Two cable sleeves, 30 and 16 mm across, enter the side box at a welding robot's elbow. Please close the opening round them against spatter dust and splashes.

The opening is a slot in the box's cover, starting at the rim where the cover meets the elbow casing. It is 64 mm wide at the rim and 56 mm wide at its far end, 58 mm up, where both corners have a 14 mm radius. The cover's wall is 2.5 mm and leans 3.5° into the box, which makes 3.5 mm over the slot's height. Both sleeves pass 40 mm above the rim, with their centres 10 mm to the left and 19 mm to the right of the slot's middle.

The sleeves are clamped inside the box and on the lower arm before the cover goes on, and can't be threaded through anything. They are held still at this point. The cover must come off without disturbing the sleeves. Yearly need: 3,000.

By the time this seal is fitted, both sleeves are fixed at each end, so it has to go on from the side. I cut it from closed-cell foam with a hole for each sleeve, and a 0.2 mm slit from each hole to the edge that rests on the casing. The block is opened, pushed over the sleeves and glued to the casing. The cover then drops over it and can come off again alone.

The outline follows the slot, wider at the rim, but stands 1 mm outside it at the sides and top, so that the cover wedges on as it closes. The last 5 mm at each end of the glued edge stay free of glue, so that the cover's rim pushes them in and doesn't trap them. The leaning wall takes up 6 mm of the foam's 8 mm, so the two still meet if the cover sits about 1 mm in or out.

The holes leave 8 mm of foam between them, 5 mm above the larger one and 4 mm beside the smaller one. That is enough for a part that carries nothing. Sleeves and cover squeeze these to 6, 3 and 2 mm, so I take a soft grade. Laser cutting makes outline, holes and slits in one go.

The smaller hole and its slit are 19 mm from the middle, where the sleeve passes. At 16 mm the hole would leave a 2 mm gap beside it. An outline and holes of the exact size of slot and sleeves wouldn't squeeze the foam. The holes are therefore 28 and 14 mm, 2 mm under their sleeves, and the 1 mm more at each side also presses the slits shut.

CAD program (build123d, mm):

```python
"""Gate seal."""

import math
from build123d import *

ELBOW_SLEEVE = 30
HOSE_SLEEVE = 16
FOAM, FOAM_SLIT = 8, 0.2
SIDE_Y = -95
SLEEVE_GATE_WIDE = 56
SLEEVE_GATE_HIGH = 58
SLEEVE_Y = -135
GATE_HOLES = [(-10, ELBOW_SLEEVE), (19, HOSE_SLEEVE)]  # along the gate, and the sleeve's diameter
SQUEEZE = 1  # foam to spare all round each sleeve, and at the slot's sides and top


def outline(corners, grow=0):
    """A face through corners (u, v, radius), each rounded; grow moves its sides outward."""
    points = [Vector(c[0], c[1]) for c in corners]
    if sum(a.cross(b).Z for a, b in zip(points, points[1:] + points[:1])) < 0:
        return outline(corners[::-1], grow)
    arcs = []
    for k, (here, corner) in enumerate(zip(points, corners)):
        come, go = (here - points[k - 1]).normalized(), (points[(k + 1) % len(points)] - here).normalized()
        turn = math.atan2(come.cross(go).Z, come.dot(go))
        out = Vector((come + go).Y, -(come + go).X).normalized()
        here = here + out * (grow / math.cos(turn / 2))
        radius = max(corner[2] + grow * math.copysign(1, turn), 1) if corner[2] else 0
        back = radius * math.tan(abs(turn) / 2)
        arcs.append((here - come * back, here + (go - come).normalized() * (radius / math.cos(turn / 2) - radius), here + go * back))
    edges = []
    for arc, following in zip(arcs, arcs[1:] + arcs[:1]):
        edges += [Edge.make_three_point_arc(*arc)] if arc[0] != arc[2] else []
        edges.append(Edge.make_line(arc[2], following[0]))
    return Face(Wire(edges))


def sleeve_gate(grow=0):
    """The outline of the slot in the side cover through which the two sleeves enter; grow moves its sides and top outward."""
    half, high = SLEEVE_GATE_WIDE / 2 + grow, SLEEVE_GATE_HIGH + grow
    return [(-half - 4, 0, 0), (half + 4, 0, 0), (half, high, 14 + grow), (-half, high, 14 + grow)]


corners = sleeve_gate(SQUEEZE)
cables = [(u, SIDE_Y - SLEEVE_Y, d - 2 * SQUEEZE) for u, d in GATE_HOLES]
edge = 0

with BuildPart() as seal:
    with BuildSketch():
        add(outline(corners))
        for u, v, diameter in cables:
            with Locations((u, v)):
                Circle(diameter / 2, mode=Mode.SUBTRACT)
                Rectangle(FOAM_SLIT, v - edge, align=(Align.CENTER, Align.MAX), mode=Mode.SUBTRACT)
    extrude(amount=FOAM)

result = seal.part
```
